- Supports an upright hydraulic oil reservoir in a corner of a boat's frame.
- Datum: the reservoir's axis, seen from above. The side rail's inner face is 240 mm to the right and the cross member's rear face 130 mm forward. Both are 100 mm wide and level on top.
- The reservoir's foot reaches 135 mm to each side, 155 mm back and 55 mm forward. It has M10 threads 110 mm to each side, at 130 mm back and 30 mm forward, bolted from below.
- A pump bracket that moves on rubber mounts begins 200 mm to the left.
- Load: 100 kg with oil; three times its weight downward, or once sideways at half a metre height.
- Wet, outdoors. 40 a year.

Rail and cross member support two edges of the corner, so a flat plate can overhang from them with no legs. It is laser cut from 12 mm S355, welded down and painted.

The plate laps 70 mm onto both members, leaving a ledge for the weld. On the free sides it ends 160 mm left and 180 mm behind the axis: 25 mm past the reservoir's foot, and 40 mm clear of the moving bracket.

If the cross member alone carried it, 2.9 kN at 130 mm would bend a 400 mm width to 40 MPa. The sideways case, 490 N m plus 128 N m from the weight that still stands on the plate, gives about 64 MPa. The rail's edge lowers both.

Four 11 mm holes match the foot, and the open underside leaves the bolts within reach. The two left corners are rounded by 20 mm.

The model, in build123d:

```python
"""Reservoir deck, drawn upright: from the reservoir's axis X points right and Z forward, and -Y is up. The origin is at mid-thickness."""

import math
from build123d import *

def sin(angle):
    return math.sin(math.radians(angle))


def tan(angle):
    return math.tan(math.radians(angle))


HEX = {
    6: (10, 4, 5.2, 7, 1, 6.6),
    8: (13, 5.3, 6.8, 9.2, 1.25, 9),
    10: (16, 6.4, 8.4, 11.4, 1.5, 11),
    12: (18, 7.5, 10.8, 14.4, 1.75, 13.5),
    16: (24, 10, 14.8, 19.6, 2, 17.5),
    20: (30, 12.5, 18, 24, 2.5, 22),
}
CLEAR = {d: sizes[5] for d, sizes in HEX.items()}
DECK_T = 12
RESERVOIR_HOLES = [(u, v) for u in (-110, 110) for v in (-130, 30)]


def outline(points):
    """A flat face through corners (x, y, z), or (x, y, z, radius) where they are rounded."""
    corners, runs = [Vector(p[:3]) for p in points], []
    for k, (point, corner) in enumerate(zip(points, corners)):
        if len(point) < 4:
            runs.append((corner, None, corner))
            continue
        back, on = (corners[k - 1] - corner).normalized(), (corners[(k + 1) % len(corners)] - corner).normalized()
        half, radius = back.get_angle(on) / 2, point[3]
        crown = corner + (back + on).normalized() * (radius / sin(half) - radius)
        runs.append((corner + back * radius / tan(half), crown, corner + on * radius / tan(half)))
    edges = []
    for (start, crown, end), following in zip(runs, runs[1:] + runs[:1]):
        if crown is not None:
            edges.append(Edge.make_three_point_arc(start, crown, end))
        if (following[0] - end).length > 1e-6:
            edges.append(Edge.make_line(end, following[0]))
    return Face(Wire(edges))


def figure(points):
    """An outline for a sketch: corners (u, v) or (u, v, radius)."""
    return outline([(p[0], p[1], 0, *p[2:]) for p in points])


def bores(d, centres):
    return [(u, v, d) for u, v in centres]


t = DECK_T
shape = [(-160, -180, 20), (310, -180), (310, 200), (-160, 200, 20)]
holes = bores(CLEAR[10], RESERVOIR_HOLES)
windows = ()

with BuildPart() as part:
    with BuildSketch(Plane.XZ):
        if isinstance(shape, list):
            add(figure(shape))
        else:
            Circle(shape / 2)
        for u, v, d in holes:
            with Locations((u, v)):
                Circle(d / 2, mode=Mode.SUBTRACT)
        for window in windows:
            add(figure(window), mode=Mode.SUBTRACT)
    extrude(amount=t / 2, both=True)

result = part.part
```
